Each fine-feed screw on our positioner turns in one plain bearing, which also takes its thrust both ways. There are three per unit, so 900 a year.

Datum is the flange seat in the aluminium block. Inward from it runs a 6 mm bore, 7.1 mm long; outward is a pocket 7.8 mm across and 0.9 mm deep. The journal is 3.97 mm in diameter. A PTFE washer, 9 mm outside and 4.3 mm inside, rubs on each end of the bearing and must not rub on the block. On two of the three axes a 2.4 mm nylon drag plug comes in from one side, 3.8 mm inward of the seat, and must reach the journal.

Springs preload the thrust with 33 N; the cable adds up to 15 N, and on the upright axis there is 6 N of weight. Slow hand turning, a trace of grease.

Slow turning under light load suits a plain bronze bush. I turn it from phosphor bronze bar and press it in.

The body is 6.03 mm in diameter for the 6 mm hole. Pressing closes the bore by about 0.02 mm, so I make it 4.02 mm. It ends at 4.00 mm, with 0.03 mm of play on the journal.

Both ends must stand out of the aluminium, so that the washers rub on bronze alone. The body is therefore 7.2 mm long in a 7.1 mm hole, and the flange 1 mm thick in a 0.9 mm pocket: 0.1 mm proud at each end. The flange, 7.5 mm across, fixes the depth when pressing. A small chamfer leads the body in.

A 2.7 mm window through one wall, 3.8 mm from the flange, lets the drag plug through. The third axis doesn't use it, but one part for all three is simpler.

The model, in OpenSCAD:

```openscad
// Bush.

$fn = 96;

BED_PLATE_T = 0.91;
JOURNAL_D = 4;
BLOCK_T = 13;
BLOCK_RECESS = 5;  // for the collar, its springs and two washers
BUSH_D = 6;
BUSH_PRESS = 0.03;
BUSH_CHAMFER = 0.2;
BUSH_FLANGE_D = 7.5;
BUSH_FLANGE_T = 1;
BUSH_PROUD = 0.1;  // of the aluminium round it, so that the thrust is taken on bronze
BUSH_CLOSES = 0.02;  // the press fit takes this off its bore
PLUG_WINDOW = 2.7;
BLOCK_FACE = BED_PLATE_T + BLOCK_T;
RECESS_FLOOR = BED_PLATE_T + BLOCK_RECESS;
BUSH_END = RECESS_FLOOR - BUSH_PROUD;
BUSH_FACE = BLOCK_FACE + BUSH_PROUD;
BUSH_SEAT = BUSH_FACE - BUSH_FLANGE_T;
DRAG_AT = 9.2;

// The flange seats on z = 0, and takes the thrust.
module flanged_bush(inner, outer, flange, length) {
    bore_r = (inner + BUSH_CLOSES) / 2;
    outer_r = (outer + BUSH_PRESS) / 2;
    rotate_extrude()
        polygon([
            [bore_r, -BUSH_FLANGE_T],
            [flange / 2, -BUSH_FLANGE_T],
            [flange / 2, 0],
            [outer_r, 0],
            [outer_r, length - BUSH_CHAMFER],
            [outer_r - BUSH_CHAMFER, length],
            [bore_r, length]
        ]);
}

difference() {
    flanged_bush(JOURNAL_D, BUSH_D, BUSH_FLANGE_D, BUSH_SEAT - BUSH_END);
    // the plug's window, through the -y wall only
    translate([0, 0, BUSH_SEAT - DRAG_AT])
        rotate([90, 0, 0])
            cylinder(d = PLUG_WINDOW, h = BUSH_D);
}
```
